- Cross piece of a potato digger's frame. It holds the two wheel forks and lets them slide sideways to suit the row width.
- Datum: the machine's middle plane. It is welded under two level frame rails, each 50 mm wide, which curve inwards there. Above its middle line they are centred about 277 mm from the datum.
- Each fork has a 30 mm square stub that slides in from the side. Over the setting range the stub's inner end lies 170 to 241 mm from the datum.
- At the narrowest setting the fork's inner leg stands 320 mm from the datum.
- Each stub is clamped by an M12 set bolt from the front, in a DIN 929 weld nut outside. The nut's centring collar, 14.8 mm across, sits in the tube's hole.
- Load: 1.7 kN upwards at each wheel, up to 446 mm from the datum.
- Wet soil; 1,000 a year.

A stock square tube guides a square stub without machining, so I saw it from 40 x 40 x 4 mm S355. The 32 mm inside leaves 2 mm of play, which the set bolt takes up by pushing the stub against the rear wall.

The length is 640 mm. Its ends then meet the forks' inner legs at the narrowest setting and act as the stop. They also stand 3 to 26 mm outside the curved rails, which leaves a ledge for the weld.

With both wheels loaded, the moment between the rails is 1.7 kN × 169 mm = 287 N·m, or about 50 MPa.

The 15 mm set-bolt holes are 250 mm from the middle, so the bolt still bears 9 mm inside the stub's end at the widest setting. They pass through the front wall only, at mid-height, where vertical bending stresses it least. They take the weld nut's 14.8 mm collar with 0.2 mm of play. A 13 mm hole would pass the bolt, but it would be 1.8 mm too small for the collar, and the nut couldn't seat on the wall.

The part in FreeCAD (millimetres):

```python
"""Axle tube, stood on end: z runs sideways from the machine's middle plane, x forward and y up."""

import FreeCAD as App
import Part
from FreeCAD import Vector

AXLE_TUBE = (40, 40, 4, 6)
AXLE_TUBE_LENGTH = 640
SET_BOLT_Y = 250
SET_HOLE = 15  # takes the weld nut's 14.8 mm collar


def rounded_bar(width, height, length, corner):
    bar = Part.makeBox(width, height, length, Vector(-width / 2, -height / 2, -length / 2))
    upright = [e for e in bar.Edges if e.BoundBox.ZLength > length / 2]
    return bar.makeFillet(corner, upright)


def tube(size, length):
    width, height, wall, corner = size
    bore = rounded_bar(width - 2 * wall, height - 2 * wall, length, corner - wall)
    return rounded_bar(width, height, length, corner).cut(bore)


set_holes = [
    Part.makeCylinder(SET_HOLE / 2, AXLE_TUBE[0], Vector(0, 0, z), Vector(1, 0, 0))
    for z in (SET_BOLT_Y, -SET_BOLT_Y)
]

result = tube(AXLE_TUBE, AXLE_TUBE_LENGTH).cut(set_holes)
Part.show(result)
```
